A robot's elbow housing is open on one side for its motors and plugs. Design what closes it.

Datum: the housing's flat rim, with y and z measured from the elbow axis.
- The rim is a rounded oval, about 255 mm along y and 212 mm along z.
- M4 threads at (64, 79), (−40, 95), (−92, 78), (−138, 26), (−106, −63), (−10, −90), (72, −60) and (92, 14).
- A 0.8 mm gasket gap lies between the faces.
- Inside, a cable box stands 23 mm proud of the rim over y −30 to 42 and z −24 to 54. A motor's 70 mm end cap stands 8 mm proud at (−75, 0).
- Purge air fills the elbow. An M10 × 1 relief valve that opens at 0.1 bar sits here.
- IP54; it gets knocked in use. 100 a year.

The cable box needs 23 mm of depth plus room for its leads, so the cover is a dome that rises 42 mm over the rim. A rounded shell in A356 with 5 mm walls stands up to knocks, and a sand pattern suits a hundred a year. The wall is measured square to the dome, so the core draws in early at the shoulder. A core that kept to the flank's slope up to a height of 33 mm would leave only 3 mm there, where knocks land. This one lies up to 2 mm further in, all round, and the cable box still clears it.

Pressure hardly loads it. At 0.1 bar over roughly 47,000 mm² the push is 470 N, about 60 N a screw.

The screws do not run up through the dome. Each head sits 8 mm over the housing's rim in a flute 10 mm wide that opens through the flank. That keeps the screws at 16 mm length and lets a key reach them straight on. Inside, the wall thickens round each flute.

The cover is cast rim up on a hanging core. The rim is then faced, the screw seats are sunk and the valve's port is tapped near the crown. The port's spot face leaves only 3.5 mm of the crown, and the valve's thread is 8 mm long. So the crown has a boss inside, 20 mm across and 5 mm deep, which gives 8.5 mm of thread and stays 9 mm clear of the cable box. The cover is small enough to tumble before painting.

The model, in build123d:

```python
"""Elbow cover.

x points out of the housing, whose rim lies at x = 135; y and z are the brief's.
The outline leans in from y = 0, where the housing's mould parts; the cover itself draws along x.
"""

import math
from bisect import bisect
from collections import namedtuple
from functools import cache
from itertools import accumulate
from build123d import *

DRAFT = 1.5
PITCH = {3: 0.5, 4: 0.7, 5: 0.8, 6: 1, 8: 1.25, 10: 1.5, 12: 1.75, 16: 2, 24: 3}
CLEAR = {3: 3.4, 4: 4.5, 5: 5.5, 6: 6.6, 8: 9, 10: 11, 12: 13.5, 16: 18}
SINK = {3: 6.2, 4: 7.8, 5: 9.5, 6: 11, 8: 14.5, 10: 18, 12: 21, 16: 30}
GASKET_GAP = 0.8
PLUG_THREAD, PLUG_PITCH, PLUG_SEAT, PLUG_DEPTH, PASSAGE = 10, 1, 18, 12, 50  # ports to DIN 3852; PASSAGE: depth of the tap drill
ELBOW_RIM = 135
COVER_ROWS = ((132, -105, 110, -105, 153, 2.55), (152, -92, 100, -95, 135, 2.5), (168, -74, 83, -78, 108, 2.4), (177, -50, 58, -52, 74, 2.3))
COVER_ROOM = ((131, -99, 104, -99, 146, 2.55), (152, -85, 93.5, -88.5, 126.5, 2.5), (164, -70.5, 79.5, -74.5, 104, 2.4), (172, -49, 57, -51, 73, 2.3))  # it lies COVER_WALL inside the dome, measured square to it
COVER_WALL, COVER_SEAT, COVER_FLUTE = 5, 143, 10  # the screws sit in flutes that are open to the outside
COVER_SCREWS = [(64, 79), (-40, 95), (-92, 78), (-138, 26), (-106, -63), (-10, -90), (72, -60), (92, 14)]  # y, z
COVER_VENT = (175.5, -23, 37)
VENT_BOSS = (20, 5)  # diameter and depth of the boss under the crown that gives the valve its thread
SUBTRACT = Mode.SUBTRACT


def point(axis, level, u=0, v=0):
    """The point at a level along an axis; u and v are the other two coordinates in their order."""
    return {"X": (level, u, v), "Y": (u, level, v), "Z": (u, v, level)}[axis[-1]]


def facing(axis, level, u=0, v=0, x_dir=None):
    """A place whose z points along "+X", "-Y" and so on."""
    return Plane(point(axis, level, u, v), x_dir or ((0, 1, 0) if "X" in axis else (1, 0, 0)), point(axis, -1 if "-" in axis else 1)).location


def on(axis, level, points):
    return [facing(axis, level, *p) for p in points]


def polar(radius, angle, centre=(0, 0)):
    return centre[0] + radius * math.cos(math.radians(angle)), centre[1] + radius * math.sin(math.radians(angle))


class Screws(namedtuple("Screws", "d length grip spots")):
    """A set of socket screws; each spot lies under a head, with z toward the head."""

    def at(self, place):
        return self._replace(spots=[place * spot for spot in self.spots])

    @property
    def depth(self):
        return math.ceil(self.length - self.grip + 1.5 * PITCH[self.d])

    @property
    def mouths(self):
        return [spot * Pos(0, 0, -self.grip) for spot in self.spots]


def screws(d, grip, spots, bite=1.3):
    """The shortest stock screws that reach bite diameters into the thread."""
    return Screws(d, next(n for n in (6, 8, 10, 12, 16, 20, 25, 30, 35, 40, 45, 50, 55, 60, 65, 70, 80, 90, 100) if n >= grip + bite * d), grip, spots)


COVER_FIXING = screws(4, COVER_SEAT - ELBOW_RIM, on("+X", COVER_SEAT, COVER_SCREWS), 2)


def spun(profile):
    """A solid of revolution about z from (diameter, level) corners."""
    return Solid.revolve(Face(Wire.make_polygon([(d / 2, 0, z) for d, z in profile])), 360, Axis.Z)


def turned(axis, profile, *points, mode=Mode.ADD):
    with Locations(*on(axis, 0, points or [(0, 0)])):
        add(spun(profile), mode=mode)


def holes(spots, d, depth):
    with Locations(*spots):
        Cylinder(d / 2, depth, align=(Align.CENTER, Align.CENTER, Align.MAX), mode=SUBTRACT)


def clearance(s, sunk=0):
    """Clearance holes for a screw set, with counterbores that reach sunk above the heads' seat."""
    with Locations(*s.spots):
        add(spun([(0, -s.grip), (CLEAR[s.d], -s.grip), (CLEAR[s.d], 0), *([(SINK[s.d], 0), (SINK[s.d], sunk)] if sunk else []), (0, sunk)]), mode=SUBTRACT)


def port(place, wall=0):
    """A spot-faced port, tapped through a thin wall or drilled on into the room behind a thick one."""
    holes([place * Pos(0, 0, 40)], PLUG_SEAT, 40)
    holes([place], PLUG_THREAD, wall or PLUG_DEPTH)
    if not wall:
        holes([place], PLUG_THREAD - PLUG_PITCH, PASSAGE)


def section(x, y0, y1, z0, z1, n, slope):
    """The outline across X at x. n: 2 an ellipse, 6 nearly square. Both halves lean in from the parting z = 0 by slope."""
    y, half, edges = (y0 + y1) / 2, (y1 - y0) / 2, []
    for high in (z1, z0):
        lean = min(slope * abs(high), 0.6 * half)
        turns = [k * math.pi / 400 for k in range(401)]
        rise = [abs(math.sin(t)) ** (2 / n) if 0 < k < 400 else 0 for k, t in enumerate(turns)]
        fine = [Vector(x, y + (half - lean * r) * math.copysign(abs(math.cos(t)) ** (2 / n), math.cos(t)), high * r) for t, r in zip(turns, rise)]
        run = [0, *accumulate((b - a).length for a, b in zip(fine, fine[1:]))]
        spots = [(bisect(run, s := run[-1] * k / 12) - 1, s) for k in range(1, 12)]
        points = [fine[0], *(fine[i] + (fine[i + 1] - fine[i]) * ((s - run[i]) / (run[i + 1] - run[i])) for i, s in spots), fine[-1]]
        ways = [Vector(0, -lean, way * high).normalized() * (run[-1] / 12) for way in (1, -1)]
        edges.append(Edge.make_spline(points, ways, parameters=list(range(13)), scale=False))
    return Wire(edges)


def barrel_end(row, depth, crown):
    """Rows that close an end as a barrel about Y; its outer side falls away by crown."""
    x, y0, y1, z0, z1, n = row
    return [(x + depth * (1 - math.sqrt(1 - f * f)), y0 + crown * (1 - f * f) ** 2, y1, z0 * f, z1 * f, n) for f in (0.12, 0.2, 0.3, 0.4, 0.5, 0.6, 0.7, 0.8, 0.87, 0.93, 0.97, 0.99, 1)]


def even(rows):
    """Rows at even steps, on curves that pass through the given ones and never overshoot them."""
    steps = [math.hypot(b[0] - a[0], max(abs(v - u) for u, v in zip(a[1:5], b[1:5]))) for a, b in zip(rows, rows[1:])]
    rates = [[(v - u) / h for u, v in zip(a, b)] for a, b, h in zip(rows, rows[1:], steps)]
    slopes = [rates[0], *([2 * p * q / (p + q) if p * q > 0 else 0 for p, q in zip(a, b)] for a, b in zip(rates, rates[1:])), rates[-1]]
    out, count = [], min(max(round(sum(steps) / 20), 12), 40)
    for i in range(count):
        s, k = i * sum(steps) / (count - 1), 0
        while k < len(steps) - 1 and s > steps[k]:
            s, k = s - steps[k], k + 1
        t, h = s / steps[k], steps[k]
        out.append([(1 + 2 * t) * (1 - t) ** 2 * a + t * (1 - t) ** 2 * h * p + t * t * (3 - 2 * t) * b + t * t * (t - 1) * h * q for a, b, p, q in zip(rows[k], rows[k + 1], slopes[k], slopes[k + 1])])
    return out


@cache
def body(rows, along, ends=(0, 0), crowns=(0, 0)):
    """A smooth solid through rows (station, across from, to, high from, to, fullness), along "z" or "x" and parted at y = 0."""
    at = {"z": Plane((0, 0, 0), (0, 0, 1), (0, 1, 0)), "x": Plane((0, 0, 0), (1, 0, 0), (0, -1, 0))}[along]
    rows = [*(barrel_end(rows[0], ends[0], crowns[0]) if ends[0] else rows[:1]), *rows[1:-1], *(barrel_end(rows[-1], -ends[1], crowns[1])[::-1] if ends[1] else rows[-1:])]
    return Solid.make_loft([at * section(*r, math.tan(math.radians(DRAFT))) for r in even(rows)])


@cache
def cover_room():
    boss, foot = VENT_BOSS[0], COVER_ROOM[-1][0] - VENT_BOSS[1]
    with BuildPart() as room:
        add(body(COVER_ROOM, "x"))
        turned("X", [(0, foot), (boss, foot), (boss + 2, COVER_ROWS[-1][0]), (0, COVER_ROWS[-1][0])], COVER_VENT[1:], mode=SUBTRACT)
        for y, z in COVER_SCREWS:
            turned("X", [(0, ELBOW_RIM - 2), (17, ELBOW_RIM - 2), (21, COVER_ROWS[-1][0]), (0, COVER_ROWS[-1][0])], (y, z), mode=SUBTRACT)
    return room.part


def cover_flutes():
    """Start and end of each flute: from its screw out through the flank."""
    return [((y, z), polar(2 * COVER_FLUTE, math.degrees(math.atan2(z, y)), (y, z))) for y, z in COVER_SCREWS]


with BuildPart() as cover:
    add(body(COVER_ROWS, "x"))
    add(cover_room(), mode=SUBTRACT)
    split(bisect_by=Plane.YZ.offset(ELBOW_RIM + GASKET_GAP))
    clearance(COVER_FIXING)
    with BuildSketch(Plane.YZ.offset(COVER_SEAT)):
        for start, end in cover_flutes():
            SlotCenterPoint((Vector(start) + Vector(end)) / 2, end, COVER_FLUTE)
    extrude(amount=COVER_ROWS[-1][0] - COVER_SEAT, mode=SUBTRACT)
    port(facing("+X", *COVER_VENT), 2 * COVER_WALL)

result = cover.part
```
